This part clamps a hand valve's diaphragm by its rim, backs its web, guides the stem and leads leaks outside. From the rim's upper face, the rim is 49 mm across and 2 mm thick on a chamber wall of the same diameter with eight ribs outside it, 1.4 mm thick at its top; the bonnet, 54 mm inside, bears down at 19 mm with four keys 3 mm wide and 4 mm deep, and has a 41 mm bore above; a 28 mm stem carries a 25 x 2 O-ring at 12 mm and a 35 mm collar with flats 30 mm apart, whose underside is at 19 mm when open and must stop 5.1 mm lower; and a turning flange runs at 23 mm. The stem may bring 3 N m, a 44 x 2 O-ring must press on the rim, the M5 leak outlet faces sideways 29.7 mm from the axis, in a notch of the bonnet's wall that is 9.3 mm wide at its mouth and runs from below up to 10.3 mm; 5,000 a year.

The part has many faces but no wet ones, so PVDF is injection moulded and only the fits are milled: ring, stop face, cheeks and bore.

The bore is 28.3 mm, which squeezes the stem's O-ring by about 17%. Its top face, at 13.9 mm, stops the collar. Two cheeks 30.3 mm apart keep the collar from turning. At 3 N m the 18 mm long flats press on each with 167 N, so buttresses tie the cheeks' ends to the outer ring, and their tips stand in the bonnet's bore.

Underneath, a 1.5 mm deep recess squeezes the rim's O-ring by 25%, and a cone backs the outer web. A skirt centres the part on the chamber wall. Its notches sit over the ribs and, with four keyways above, keep torque off the rim.

A 1.2 mm hole leads from the stem's bore to the M5 port, which is drilled and tapped. At full travel the middle of the O-ring's groove is still 0.8 mm above that hole's edge.

The model, in build123d:

```python
"""Retainer."""

from math import radians, tan
from build123d import *

DRAFT = 0.7
WALL = 3
RIB = 2
EDGE = 0.8
PLAY = 0.3
STOCK = 0.3
BODY_D = 60
BASE_H, BODY_H, BONNET_H = 11, 45, 24
COLLAR_D = 47
COLLAR_H = 10
ROOF = 4
PORT_Z = 31
CHAMBER_D = 41
CHAMBER_OUT = 49
RIBS = 8
RIM_T = 2
WEB_SLOPE = 26
WEB_ROUND = 3
RIM_RING_D, RIM_RING_H = 44, 1.5  # an O-ring, squeezed 25%, keeps the rim pressed down and seals its dry side
DRIVE_PITCH = 1.5
TURNS = 3
SEAT_SQUEEZE = 0.6  # loads the seat, with room for scatter and creep; then the stem's stop collar lands on the retainer
STEM_D = 28
STOP_AF = 30
STOP_T = 4
TAP_SPARE = 2
LEAD_IN = 1
FLANGE_T = 4
THRUST_T = 1
END_PLAY = 0.4
KEY_W, KEY_H, SKIRT_T, SKIRT_H, DECK_H, GUIDE_W, GUIDE_T, BUTTRESS_W = 3, 4, 1.5, 4, 4, 23, 2.5, 4.5
LEAK_D, LEAK_DRILL, LEAK_L, LEAK_BOSS, VENT_D, VENT_H = 5, 4.2, 5, 9, 1.2, 5.5  # M5 leak port
STROKE = TURNS * DRIVE_PITCH
TRAVEL = STROKE + SEAT_SQUEEZE
RIM_Z = BASE_H + BODY_H
BODY_TOP = RIM_Z - PORT_Z
RETAINER_Z = RIM_Z + RIM_T
COLLAR_TOP = RIM_Z + BONNET_H + COLLAR_H
SLEEVE_Z = COLLAR_TOP - ROOF - THRUST_T - FLANGE_T
RING_H, GUIDE_H = BONNET_H - WALL - RIM_T, SLEEVE_Z - END_PLAY - RETAINER_Z
STOP_H, LEAK_X = SLEEVE_Z - STOP_T - TRAVEL - RETAINER_Z, PLAY - BODY_D / 2
SLOPE = tan(radians(DRAFT))
ON_END = (Align.CENTER, Align.CENTER, Align.MIN)


def level(z, way=1):
    """A level plane that faces up (1) or down (-1)."""
    return Plane((0, 0, z), x_dir=(1, 0, 0), z_dir=(0, 0, way))


def profile(*corners):
    """A sketch in the XZ plane through corners (x, z), or (x, z, radius) where one is rounded."""
    with BuildSketch(Plane.XZ) as sketch:
        Polygon(*[c[:2] for c in corners], align=None)
        for x, z, radius in (c for c in corners if len(c) == 3):
            fillet(sketch.vertices().sort_by_distance((x, z, 0))[0], radius)
    return sketch.sketch


def drafted(inner_d, outer_d, root, tip, rounded=0):
    """The section of a ring, or of a pin if inner_d is 0, that thins from root to tip by the draft."""
    lean, radius = SLOPE * abs(tip - root), [rounded] if rounded else []
    inside = (inner_d / 2 + lean, tip, *radius) if inner_d else (0, tip)
    return profile((inner_d / 2, root), (outer_d / 2, root), (outer_d / 2 - lean, tip, *radius), inside)


def tapered(plan, root, tip):
    """A sketch extruded from the height root to tip, with draft on its sides."""
    prisms = extrude(Pos(Z=root) * plan, tip - root, dir=(0, 0, 1), mode=Mode.PRIVATE).solids()
    neutral = level(root, 1 if tip > root else -1)
    return [prism.draft(prism.faces().filter_by(Plane.XY, reverse=True), neutral, DRAFT) for prism in prisms]


machined = True

stock, bore, recess = 0 if machined else STOCK, STEM_D + PLAY, CHAMBER_OUT + PLAY
tube_d, ring_d, guide_af = STEM_D + 2 * WALL, CHAMBER_OUT - 2 * WALL, STOP_AF + PLAY - 2 * stock
inner = STEM_D / 2 - 1
dome = (CHAMBER_D / 2 - inner) * tan(radians(WEB_SLOPE)) + PLAY
with BuildPart() as retainer:
    # The rim clamp, and the cone that backs the outer half of the web
    revolve(profile((inner, dome), (CHAMBER_D / 2, 0, WEB_ROUND), (recess / 2, 0), (recess / 2, DECK_H), (inner, DECK_H)))
    revolve(drafted(ring_d, CHAMBER_OUT, 1, RING_H + stock))
    revolve(drafted(0, tube_d, dome, STOP_H + stock))  # its top stops the stem's collar
    revolve(drafted(ring_d, recess + 2 * SKIRT_T, 0, DECK_H, EDGE))
    revolve(drafted(recess, recess + 2 * SKIRT_T, 0, -SKIRT_H))  # centres it on the chamber wall
    # Two cheeks keep the collar from turning, and carry the turning flange. At the open stop they take the knob's
    # whole torque: buttresses tie their ends to the ring, and their tips stand in the bonnet's bore
    for outer_d, top in ((ring_d + WALL, RING_H - PLAY), (COLLAR_D - 2 * WALL - PLAY, GUIDE_H)):
        with BuildSketch() as guides:
            Rectangle(GUIDE_W, STOP_AF + PLAY + 2 * GUIDE_T)
            with GridLocations(GUIDE_W - BUTTRESS_W, 0, 2, 1):
                Rectangle(BUTTRESS_W, outer_d)
            Circle(outer_d / 2, mode=Mode.INTERSECT)
            Rectangle(outer_d, bore, mode=Mode.SUBTRACT)
        add(tapered(guides.sketch, dome, top))
    with BuildSketch() as between:
        Rectangle(GUIDE_W + 1, guide_af)
    extrude(Pos(Z=GUIDE_H) * between.sketch, STOP_H + stock - GUIDE_H, taper=0 if machined else DRAFT, mode=Mode.SUBTRACT)
    with BuildSketch() as ribs, PolarLocations((tube_d + ring_d) / 4, RIBS):
        Rectangle((ring_d - tube_d) / 2 + RIB, RIB)
    add(tapered(ribs.sketch, dome, STOP_H - 0.5))
    with BuildSketch() as keyways, PolarLocations(CHAMBER_OUT / 2, 4):
        Rectangle(3 * WALL, KEY_W + PLAY)
    add(tapered(keyways.sketch, RING_H + STOCK, RING_H - KEY_H - PLAY), mode=Mode.SUBTRACT)
    with BuildSketch() as notches, PolarLocations(recess / 2, RIBS):  # sit over the body's ribs: no torque reaches the rim
        Rectangle(3 * SKIRT_T, RIB - 2 * SLOPE * (BODY_TOP - SKIRT_H) + PLAY)
    add(tapered(notches.sketch, -SKIRT_H, PLAY - RIM_T), mode=Mode.SUBTRACT)
    with BuildSketch() as boss, Locations((LEAK_X, 0)):
        Rectangle(-LEAK_X - ring_d / 2 - 1, LEAK_BOSS, align=(Align.MIN, Align.CENTER))
    for end in (VENT_H + LEAK_BOSS / 2, PLAY - RIM_T):
        add(tapered(boss.sketch, 0, end))
    with BuildSketch() as duct, Locations((-(tube_d + ring_d) / 4, 0)):
        Rectangle((ring_d - tube_d) / 2 + RIB, VENT_D + WALL)
    add(tapered(duct.sketch, dome, VENT_H + RIB))
    Cylinder(recess / 2, SKIRT_H, rotation=(180, 0, 0), align=ON_END, mode=Mode.SUBTRACT)
    revolve(drafted(RIM_RING_D, recess, 0, RIM_RING_H, PLAY), mode=Mode.SUBTRACT)
    revolve(drafted(0, bore - STOCK, 0, GUIDE_H), mode=Mode.SUBTRACT)
    fillet(retainer.edges().filter_by(GeomType.CIRCLE).sort_by_distance((0, 0, 0))[0], 1.5)
    if machined:
        with Locations((0, 0, STOP_H)):  # the guide bore, with a lead-in for the stem's O-ring
            CounterSinkHole(bore / 2, bore / 2 + LEAD_IN * tan(radians(30)), counter_sink_angle=60)
        with Locations(Plane((LEAK_X, 0, VENT_H), z_dir=(-1, 0, 0))):  # the only way out of the room behind the web
            CounterBoreHole(LEAK_DRILL / 2, LEAK_D / 2, LEAK_L, LEAK_L + TAP_SPARE)
            Hole(VENT_D / 2, -LEAK_X)

result = retainer.part
```
